Under the turning axis of a robot hangs a hollow reducer whose grease room is open at the bottom. This part closes it. z = 0 is the reducer's rear face, and the cover lies below.

- The case is 399.9 outside and 352 inside, with twelve M6 threads on a 386 circle.
- Inside it turns a carrier, 350 across, whose end is level with z = 0.
- A tube of 90 outside passes through the middle and turns with the robot, at up to 17 rpm. It ends at z = -15.
- A standard 90 x 110 x 8 lip seal is to run on that tube, so it must be centred.
- Old grease drains through an M16 x 1.5 hose fitting, 145 from the middle.
- No grease may drip on the cables below.
- Needed: 300 a year.

The seal decides the layout: its seat must be true to the case, not just to twelve clearance holes. A lip 5 mm high, bored to 400 mm, therefore fits over the case's outside with 0.05 mm of play a side, and it is milled in the same set-up as the seal's seat.

The cover is a 15 mm disc of 6061 aluminium with that lip, milled from plate. A trough 7 mm deep runs round under the carrier. It gathers the grease and leaves 8 mm of floor for the drain's thread. The hub round the seal stands 2 mm below z = 0, clear of the turning carrier, and has 7 mm of wall.

An O-ring of 358 x 3 mm lies in a groove 2.4 mm deep, inside the screw circle, so the screw holes need no sealing of their own.

The part in CadQuery (millimetres):

```python
"""Sump cover. The bottom of the grease room of axis 1; its lip seal runs on the guard tube."""

import cadquery as cq

CARRIER_R, SUMP_R = 175, 200  # reducer 1: its carrier and its case
SUMP_THICK, SUMP_DEPTH, SUMP_HUB = 15, 7, (62, 2)  # the cover under reducer 1: its hub's radius and set-back
SUMP_LIP = (205, 5)  # centres it on the reducer's case: radius, height
SUMP_BOLTS = (6.6, 193, 12)  # M6: clearance, radius of the bolt circle, count
HOSE_THREAD = 16  # M16 x 1.5; threads stand at their major diameter
SUMP_DRAIN, SUMP_SEAL, SUMP_RING = (145, 0), (90, 110, 8), (358, 3)


def face_groove(inside, cord):
    """Radii and depth of the groove for an O-ring in a flat face."""
    return inside / 2 - 0.2 * cord, inside / 2 + 1.2 * cord, 0.8 * cord


def ring(inner, outer, start, end):
    return cq.Workplane("XY", origin=(0, 0, start)).circle(outer).circle(inner).extrude(end - start)


def bore(r, start, end):
    return cq.Workplane("XY", origin=(0, 0, start)).circle(r).extrude(end - start)


inner, outer, depth = face_groove(*SUMP_RING)
hub_top, seal_r = -SUMP_HUB[1], SUMP_SEAL[1] / 2

# the disc and its centring lip
cover = (
    ring(SUMP_SEAL[0] / 2 + 2, SUMP_LIP[0], -SUMP_THICK, SUMP_LIP[1])
    .cut(bore(SUMP_R, SUMP_LIP[1], 0))
    .faces(">Z").edges(cq.selectors.RadiusNthSelector(0)).chamfer(0.5)
)

# the grease room, the hub with its seal seat, and the O-ring groove
cover = (
    cover
    .cut(ring(SUMP_HUB[0], CARRIER_R + 1, -SUMP_DEPTH, 0))
    .cut(bore(SUMP_HUB[0] + 1, 0, hub_top))
    .cut(bore(seal_r, hub_top, hub_top - SUMP_SEAL[2]))
    .edges("%CIRCLE")
    .filter(lambda e: abs(e.Center().z - hub_top) < 0.01 and abs(e.radius() - seal_r) < 0.01)
    .chamfer(1)
    .cut(ring(inner, outer, -depth, 0))
)

# the screw holes and the drain
clearance, bolt_r, count = SUMP_BOLTS
bottom = cq.Workplane("XY", origin=(0, 0, -SUMP_THICK))
screws = bottom.polarArray(bolt_r, 180 / count, 360, count).circle(clearance / 2).extrude(SUMP_THICK)
drain = bottom.pushPoints([SUMP_DRAIN]).circle(HOSE_THREAD / 2).extrude(SUMP_THICK - SUMP_DEPTH)

result = cover.cut(screws).cut(drain)
```
